A small spring keeps the detent of a hand ratchet pressed up into its rack. Datum: the axis of an M4 screw and the downward-facing seat that the spring is clamped to.

- Seat: 8 mm wide, 4 mm ahead of the screw; screw head 7.6 mm across.
- Contact: under the detent, 28 mm ahead of the screw and 2.3 mm above the seat, inside a slot 6.5 mm wide.
- Force there: about 7 N.
- Movement: about 0.8 mm down as each tooth passes, some 30 times a bend, and 1.2 mm at release.
- Greasy, sometimes damp.
- Yearly need: 4,000.

Seven newtons over a 28 mm reach is light work, so a flat leaf will do, cut by laser from 0.5 mm hard spring strip and bent once.

The tip is 5.5 mm wide, which leaves 0.5 mm each side in the slot. From there the leaf widens to 10 mm at the screw, where the bending is greatest and the 4.5 mm hole takes metal away. The leaf stays flat to about 4 mm ahead of the screw, where the seat ends; then a bend of 10.6°, measured free, takes the tip up. All of the bend lies ahead of the seat, as the screw would press flat whatever lay under it. The bend's radius is 15 mm, thirty times the thickness, so the hard strip doesn't crack.

The part is drawn in this free shape. A bend of 5.8° would bring the tip just to the detent, with none of the 7 N. Clamped as far as the seat's end, the leaf gives about 3.6 N/mm, so the tip starts 7/3.6 = 1.9 mm higher, 4.2 mm above the seat, and the detent presses it down as the spring is fitted.

At release the force rises to about 11.3 N. On the 9 mm wide section at the seat's end that gives 11.3 × 24/0.375 = 720 MPa, well within hard strip.

The part in FreeCAD (millimetres):

```python
"""Leaf spring, drawn in its free shape."""

from math import atan2, cos, sin, tan

import FreeCAD as App
import Part
from FreeCAD import Vector

DETENT_PIN = (150.5, -11)
DETENT_EYE_R = 4.7
LEAF_SEAT, LEAF_SCREW_Y, LEAF_HOLE, LEAF_TAIL, LEAF_FLAT, LEAF_BEND_R = -18, 167.5, 4.5, 5, 5.5, 15  # the whole bend lies ahead of the seat
LEAF_THICK, LEAF_REACH, LEAF_WIDTH = 0.5, 28, 5.5
LEAF_PRELOAD = 1.9  # the tip stands so much higher free than fitted, for 7 N
LEAF_PLACE = Vector(0, LEAF_SCREW_Y, LEAF_SEAT)
LEAF_TIP = Vector(0, LEAF_SCREW_Y - LEAF_REACH, DETENT_PIN[1] - DETENT_EYE_R)
LEAF_BEND = atan2(LEAF_TIP.z + LEAF_PRELOAD - LEAF_PLACE.z, LEAF_PLACE.y - LEAF_FLAT - LEAF_TIP.y)  # radians


def both_sides(half):
    """An outline from its right half."""
    return [*half, *((-x, y) for x, y in reversed(half) if x)]


def leaf_outline():
    points = [Vector(x, y, -10) for x, y in both_sides([(LEAF_WIDTH / 2, -LEAF_REACH), (LEAF_WIDTH / 2, 8 - LEAF_REACH), (LEAF_TAIL, 0), (LEAF_TAIL, LEAF_TAIL)])]
    return Part.Face(Part.makePolygon(points + points[:1]))


def leaf_profile(thick, angle):
    """The bent strip from the side, its flat top at z = 0."""
    bend_y = -LEAF_FLAT + (LEAF_BEND_R + thick / 2) * tan(angle / 2)

    def on_bend(radius, turn):
        return Vector(0, bend_y - radius * sin(turn), LEAF_BEND_R - radius * cos(turn))

    top, bottom = ([on_bend(radius, turn) for turn in (0, angle / 2, angle)] for radius in (LEAF_BEND_R, LEAF_BEND_R + thick))
    along = Vector(0, -cos(angle), sin(angle)) * 50
    tail_top = Vector(0, 2 * LEAF_TAIL, 0)
    tail_bottom = Vector(0, 2 * LEAF_TAIL, -thick)
    edges = [
        Part.LineSegment(tail_top, top[0]),
        Part.Arc(*top),
        Part.LineSegment(top[2], top[2] + along),
        Part.LineSegment(top[2] + along, bottom[2] + along),
        Part.LineSegment(bottom[2] + along, bottom[2]),
        Part.Arc(*reversed(bottom)),
        Part.LineSegment(bottom[0], tail_bottom),
        Part.LineSegment(tail_bottom, tail_top),
    ]
    return Part.Face(Part.Wire([edge.toShape() for edge in edges]))


outline = leaf_outline()
thick = LEAF_THICK
angle = LEAF_BEND

strip = leaf_profile(thick, angle).translated(Vector(-2 * LEAF_TAIL, 0, 0)).extrude(Vector(4 * LEAF_TAIL, 0, 0))
leaf = strip.common(outline.extrude(Vector(0, 0, 20)))
leaf = leaf.cut(Part.makeCylinder(LEAF_HOLE / 2, 20, Vector(0, 0, -10)))

result = leaf.removeSplitter()
Part.show(result)
```
